- Job: stiffen the front part of a mower's right side wall, and give two lift pivot pins a second support inboard of it.
- Datum: x forward, y left, z up from the ground, y = 0 on the centreline.
- Wall: inner face at y −288, front edge at x 408. Its top flange has its underside at z 326 and its free edge at y −260.
- Pins: 16 mm, along y, at x 36 and x 320, z 276. They also sit in the wall.
- Load: up to 1,930 N on the rear pin, acting at y −224, if the lift jams.
- A closed 32 mm cross tube is welded to the inboard side at x 380, z 300.
- Room: crank hubs turn inboard of y −259.5; a deck rises to z 245 below.
- Outdoors, wet, hosed down. 600 a year.

The wall is an open plate with one flange, so it twists easily. An L-shaped rail between the flange's edge and the wall closes it to a box, about 25 x 73 mm inside. It is S235, 3 mm, laser-cut and bent once, because it is welded to the wall.

The upright leg lies at y −260 to −263, half a millimetre from the hubs. The lower leg starts at z 250, 5 mm above the raised deck. The rail is 400 mm long and begins 28 mm behind the rear pin.

The load hangs outside the two supports, so the rail takes more than the pin's load: 1,930 × 66 / 28.5 = 4,500 N. On 16 x 3 mm that is 93 MPa, so 3 mm is enough. The pin holes are reamed to 16 mm in line with the wall's after welding, since welding would shift them. Laser-cut at 16 mm, they would leave the reamer nothing to cut, so they are cut at 15 mm, and a shift of up to 0.5 mm cleans up. The wall's designer is asked to cut the wall's two pin holes at 15 mm too. An 8 mm hole vents the cross tube.

The part in FreeCAD (millimetres):

```python
"""Right rail. Closes the front half of a wall to a box section."""

import math

import FreeCAD as App
import Part
from FreeCAD import Vector

WALL_Y = 292
WALL_T = 4
WALL_TOP = 330
WALL_FRONT = 408
WALL_IN = WALL_Y - WALL_T
RAIL_Y, RAIL_T, RAIL_BOTTOM, RAIL_REAR = 260, 3, 250, 8
RAIL_TOP = WALL_TOP - WALL_T
TUBE_AT = (380, 300)
PIVOT_X, PIVOT_Z = (36, 320), 276  # rear, front
PIVOT_D, REAM = 16, 1  # finished hole, and what the laser leaves for reaming with the wall's after welding

side = -1


def at_rear(y, z):
    """A point of the section, y counted outwards from the middle of the machine."""
    return Vector(RAIL_REAR, side * y, z)


def bend(r):
    """Start, middle and end of the bend's arc of radius r, from the flange up to the web."""
    y, z = RAIL_Y + 2 * RAIL_T, RAIL_BOTTOM + 2 * RAIL_T
    d = r * math.sqrt(0.5)
    return at_rear(y, z - r), at_rear(y - d, z - d), at_rear(y - r, z)


# the inside radius is one thickness
outer = bend(2 * RAIL_T)
inner = bend(RAIL_T)
flange_low = at_rear(WALL_IN, RAIL_BOTTOM)
flange_high = at_rear(WALL_IN, RAIL_BOTTOM + RAIL_T)
web_outer = at_rear(RAIL_Y, RAIL_TOP)
web_inner = at_rear(RAIL_Y + RAIL_T, RAIL_TOP)

section = Part.Wire([
    Part.LineSegment(flange_low, outer[0]).toShape(),
    Part.Arc(*outer).toShape(),
    Part.LineSegment(outer[2], web_outer).toShape(),
    Part.LineSegment(web_outer, web_inner).toShape(),
    Part.LineSegment(web_inner, inner[2]).toShape(),
    Part.Arc(*reversed(inner)).toShape(),
    Part.LineSegment(inner[0], flange_high).toShape(),
    Part.LineSegment(flange_high, flange_low).toShape(),
])
rail = Part.Face(section).extrude(Vector(WALL_FRONT - RAIL_REAR, 0, 0))

mid_y = side * (RAIL_Y + RAIL_T / 2)


def hole(x, z, r):
    """A cutter through the web."""
    return Part.makeCylinder(r, 2 * RAIL_T, Vector(x, mid_y - RAIL_T, z), Vector(0, 1, 0))


holes = [hole(x, PIVOT_Z, (PIVOT_D - REAM) / 2) for x in PIVOT_X]
holes.append(hole(*TUBE_AT, 4))  # vents the cross tube
rail = rail.cut(holes)

result = rail
Part.show(result)
```
